Between a ratchet and a ball bearing on a vertical spindle, one ring sets how hard the bearing draws the spindle down.

1. It slips over a ground seat of 35.01 mm.
2. Above it is the ratchet's end face, with an opening of 39 mm and a 10 mm keyway. Below it is the inner ring of a 6007, which is 43.6 mm across; the ring must touch nothing else of that bearing.
3. The gap between the two is nominally 7.00 mm with all play taken up, and differs from table to table. The nut must draw the inner ring 0.09 mm further up than that.
4. Clamping force: about 14 kN.
5. 300 a year, each fitted to its own table.

The fitter has to bring each ring to its own length, so the shape is kept to what a surface grinder handles well: a plain ring with two parallel faces. It is turned from C45 tube and ground on both faces.

The nominal length is 7.00 − 0.09 = 6.91 mm. The bore of 35.1 mm slips over the seat and has a 0.5 mm chamfer at each end.

The outside is 43 mm, just inside the bearing's inner ring, so the ring cannot rub on the seal. The tightest contact is at the ratchet, where opening and keyway leave about 238 mm²: 14,000 / 238 = 59 MPa, which C45 bears without hardening.

The model, in FreeCAD:

```python
"""Spacer."""

import FreeCAD as App
import Part
from FreeCAD import Vector

LEAD = 0.5
LOWER_BEARING, LOWER_Z = (35, 62, 14), 10  # 6007-2RS
SPACER_D, SPACER_BORE, PRELOAD = 43, 35.1, 0.09
LOWER_INNER_Z = LOWER_Z + PRELOAD
RATCHET_HUB_Z = 31

SPACER_Z = LOWER_INNER_Z + LOWER_BEARING[2]
SPACER_L = RATCHET_HUB_Z - SPACER_Z

spacer = Part.makeCylinder(SPACER_D / 2, SPACER_L)
spacer = spacer.cut(Part.makeCylinder(SPACER_BORE / 2, SPACER_L + 2, Vector(0, 0, -1)))
bore_edges = [
    e for e in spacer.Edges
    if isinstance(e.Curve, Part.Circle) and abs(e.Curve.Radius - SPACER_BORE / 2) < 1e-4
]
spacer = spacer.makeChamfer(LEAD, bore_edges)

result = spacer
Part.show(result)
```
